Where a slide table's push rod leaves the body, dust must stay outside. Requirements for the seal at that point, measured from the body's front face:

- Rod: ground stainless steel, 7.92 mm across. It moves 52 mm each way at up to 200 mm/s and can wander 0.04 to any side.
- Seat in the body: 12 mm bore, 2.5 deep, with a rod bush behind it.
- In front, a sponge gasket with a 9.5 mm hole and a plastic cover with a 10.2 mm hole are screwed on, and can hold the seal in.
- A moving plate comes within 3.5 of the face.
- The drive has only 6 N to spare for the friction of all seals and the guide.
- The rod carries a little grease.
- 3,000 are needed each year.

With so little force to spare, the seal should touch the rod at one thin lip only. The lip is 7.7 across when free, which by itself presses it on the 7.92 rod by 0.11 all round, nearly three times the rod's wander. Its contact band should be 0.4 long. Behind it the bore steps out to 8.4 as far as the front shoulder, and opens to 9 from there, clear of the rod.

The lip points outward and stands 1.2 in front of the body, so dust is pushed off as the rod goes in. It is 9.4 across at most and passes the gasket's 9.5 hole. The shoulder round it stays behind the gasket, which keeps the seal in its seat.

The rim fills the 2.5 deep seat. It is 12.2 across when free, so it presses in by 0.1 all round and seals there without glue. Nitrile rubber stands the grease. The piece is compression moulded, parted at the front shoulder, away from the lip.

A tighter rim would do harm. Rubber keeps its volume, so the squeeze also closes the bore. A 12.5 rim would press in by 0.25 and close the bore by about 0.3 all round. A 7.6 lip would then press on the rod by up to 0.46, and without the step to 8.4 the rubber behind it would grip as well, over a length of some 1.6 instead of 0.4. The 12.2 rim closes the bore by little more than 0.1, so the rubber behind the band stays about 0.1 clear of the rod. The lip presses on the rod by 0.11 to 0.23. Even if its bore is moulded 0.1 too wide, 0.06 is left, still more than the rod's wander.

The model, in FreeCAD:

```python
"""Rod scraper. z = 0 lies in the body's front face. It is drawn free: its rim presses in the seat and its lip on the rod."""

import FreeCAD as App
import Part
from FreeCAD import Vector

ROD_D = 8
SCRAPER_D = 12
SCRAPER_T = 2.5
SCRAPER_LIP = 1.2


def half_section(outline):
    """The (radius, z) outline of a turned piece, as a face to revolve about z."""
    points = [Vector(r, 0, z) for r, z in outline]
    return Part.Face(Part.makePolygon(points + points[:1]))


# the relief keeps the rubber behind the lip off the rod when the seat squeezes the rim
rim, lip, relief, heel = SCRAPER_D / 2 + 0.1, ROD_D / 2 - 0.15, ROD_D / 2 + 0.2, ROD_D / 2 + 0.5
scraper = half_section([
    (rim, 0), (rim, SCRAPER_T - 0.4), (rim - 0.4, SCRAPER_T), (heel, SCRAPER_T), (heel, 1), (relief, 0), (relief, 0.4 - SCRAPER_LIP),
    (lip, 0.4 - SCRAPER_LIP), (lip, -SCRAPER_LIP), (lip + 0.8, -SCRAPER_LIP), (lip + 0.85, 0)]).revolve(Vector(0, 0, 0), Vector(0, 0, 1), 360)

result = scraper
Part.show(result)
```
